- **Job:** in an air nipper, slide forward over two blade tails and squeeze them together; let go when the air is vented.
- **Datum:** the front mouth, measured rearward.
- **Tails:** hardened, with R16 crests. They are touched at 14.1 mm from the axis when open and 8.5 mm when closed. Their ends reach 37 mm behind the mouth at full travel.
- **Travel:** 24 mm to close, then 7 mm more as the blades spring under load.
- **Force:** 532 N of thrust is shared by the two tails near closing. Each needs about 980 N of squeeze there; far less while closing on the work. Assume a friction of 0.1.
- **Carrier:** an aluminium piston with a 31 mm bore from 5 mm to 32.5 mm, then 21 mm to 40 mm.
- **Around the front:** a coil spring of 33.9 mm inside diameter.
- **Duty:** two million strokes a year, greased. 1,000 pieces a year.

Little force is needed at first and much at the end, so the hollow has two slopes. The first 15 mm is at 20° a side and takes up most of the opening. The rest is at 9.5°, where each tail gets 266 / tan(9.5° + 5.7°) = 980 N. A single slope that closed in the same travel would be at least 13° and give under 800 N. An R30 blend lets the crests pass from one slope to the other without a ridge. The tangent of 9.5° is 0.17, above the friction, so the cone does not lock.

Small contact spots and millions of strokes call for a hard surface. The part is turned in 100Cr6, hardened, then ground in the hollow and on the press seat.

The 33.5 mm collar locates against the piston's front and clears the spring. Behind it, a 6 mm seat is pressed in with 0.07 mm of interference. The rear narrows with a 2.2 mm wall and stays open for the tail ends.

The part in CadQuery (millimetres):

```python
"""Wedge cone."""

from math import radians, tan
import cadquery as cq

EDGE = 0.3  # edge break and small lead-in
LEAD = 0.5  # lead-in of bores and spigots
ROOT_R = 0.5  # inside corners of hardened pieces, rounded for the quench
UNDERCUT_W, UNDERCUT_DEPTH = 1.2, 0.15  # run-out for the grinding wheel
MOUTH_D, WEDGE_L = 31, 35.5
APPROACH_ANGLE, WEDGE_ANGLE = 20, 9.5  # a steep cone closes on the work, a shallow one cuts it
KNEE_X, KNEE_R = 15, 30  # where the two blend
SKIRT_D, COLLAR_L = 33.5, 5  # guide of the return spring
WEDGE_SEAT_D, WEDGE_SEAT_L, WEDGE_PRESS, WEDGE_WALL = 31, 6, 0.07, 2.2


def wedge_r(depth):
    """Radius of the hollow cone at a depth behind its mouth, without the blend at its knee."""
    steep = min(depth, KNEE_X)
    return MOUTH_D / 2 - steep * tan(radians(APPROACH_ANGLE)) - (depth - steep) * tan(radians(WEDGE_ANGLE))


def undercut(shoulder, radius, way, width=UNDERCUT_W):
    """Run-out of a ground seat that leaves its shoulder that way, as (place on the axis, radius)."""
    floor = radius - UNDERCUT_DEPTH
    return [(shoulder, floor), (shoulder + way * (width - UNDERCUT_W / 2), floor), (shoulder + way * width, radius)]


def wedge_outside(stock=0):
    """The cone's outside from its mouth back, as (x, radius); with stock, the press seat as first turned."""
    skirt, seat, seat_end = SKIRT_D / 2, (WEDGE_SEAT_D + WEDGE_PRESS) / 2 + stock, COLLAR_L + WEDGE_SEAT_L
    return [
        (0, skirt - EDGE), (EDGE, skirt), (COLLAR_L - EDGE, skirt), (COLLAR_L, skirt - EDGE),
        *([(COLLAR_L, seat)] if stock else undercut(COLLAR_L, seat, 1)),
        (seat_end - 2 * LEAD, seat), (seat_end, seat - stock - EDGE),
        (seat_end + WEDGE_WALL, wedge_r(seat_end + WEDGE_WALL) + WEDGE_WALL),
        (WEDGE_L, wedge_r(WEDGE_L) + WEDGE_WALL),
    ]


outside = wedge_outside()
section = (
    cq.Sketch()
    .polygon([*outside, (WEDGE_L, wedge_r(WEDGE_L)), (KNEE_X, wedge_r(KNEE_X)), (0, MOUTH_D / 2), outside[0]])
    .vertices(cq.selectors.NearestToPointSelector((KNEE_X, wedge_r(KNEE_X), 0)))
    .fillet(KNEE_R)
    .reset()
    .vertices(cq.selectors.NearestToPointSelector((COLLAR_L, WEDGE_SEAT_D / 2, 0)))
    .fillet(ROOT_R)
    .reset()
)
cone = cq.Workplane("XY").placeSketch(section).revolve(360, (0, 0, 0), (1, 0, 0))

result = cone
```
